- A lever in a burette clamp presses the glass through this soft cover.
- Peg: painted aluminium, 6 mm at its foot with 2° draft, 13 mm high, 0.8 mm fillet at the root, on a 12 mm round seat (datum).
- Tube: 12 to 18 mm across, at right angles to the peg, its axis 11.2 mm above the seat. Other parts fix that height, and this one must not disturb it.
- Force: up to 11 N sideways. The tube enters and leaves over the free end.
- Must pull off by hand for renewal, yet stay on in use.
- Meets dilute acid, alkali and 70% ethanol.
- Two per clamp, 60,000 a year.

Since the tube's height is set elsewhere, the side is left straight, with no groove to pull the glass up or down. It tapers only from 10.2 to 9.5 mm over 17 mm. With no undercut on the outside, the sleeve can be pressed in a simple shut mould with a core pin, which costs less than a split one.

The tube touches at 11.2 mm, below the peg's top at 13 mm, so the rubber is backed by metal there. EPDM suits the splashes and gives good friction on glass.

The blind bore is 5.2 mm at its mouth and 14 mm deep. Stretching it 0.8 mm over the peg holds it on, and it still pulls off by hand. Its rounded mouth clears the fillet at the peg's root. The end rises in a 2 mm cone, over which the glass slides in.

CAD program (build123d, mm):

```python
"""Plain sleeve."""

from build123d import *

DRAFT = 2
ROOT_R = 0.8
PEG_D, PEG_H = 6, 13
PLAIN_D, PLAIN_TOP_D, PLAIN_H = 10.2, 9.5, 17
SLEEVE_CONE = 2
SLEEVE_BORE = PEG_D - 0.8  # as moulded, before it is stretched on


def slab(outline, height, draft=DRAFT, edge=0):
    """An outline raised from z = 0 with draft, its far edge rounded; a negative height points down."""
    with BuildPart() as part:
        with BuildSketch():
            add(outline)
        extrude(amount=abs(height), taper=draft)
        if edge:
            fillet(part.faces().sort_by(Axis.Z)[-1].edges(), edge)
    return part.part if height > 0 else part.part.mirror(Plane.XY)


def pin(d, height, draft=DRAFT, edge=0.5):
    return slab(Face(Wire.make_circle(d / 2)), height, draft, edge)


def circles(builder, d, z):
    """The round edges of diameter d at height z."""
    rounds = builder.edges().filter_by(GeomType.CIRCLE)
    return rounds.filter_by(lambda edge: abs(2 * edge.radius - d) < 0.01 and abs(edge.arc_center.Z - z) < 0.01)


def bored(blank):
    """A sleeve with its blind bore, which stretches over the peg."""
    with BuildPart() as sleeve:
        add(blank)
        add(pin(SLEEVE_BORE, PEG_H + 1, edge=1), mode=Mode.SUBTRACT)
        fillet(circles(sleeve, SLEEVE_BORE, 0), ROOT_R)
    return sleeve.part


with BuildPart() as sleeve:
    with BuildSketch(Plane.XZ) as half:
        Polygon((0, 0), (PLAIN_D / 2, 0), (PLAIN_TOP_D / 2, PLAIN_H), (0, PLAIN_H + SLEEVE_CONE), align=None)
        fillet(half.vertices().sort_by(Axis.Y)[2], 0.5)
    revolve(axis=Axis.Z)

result = bored(sleeve.part)
```
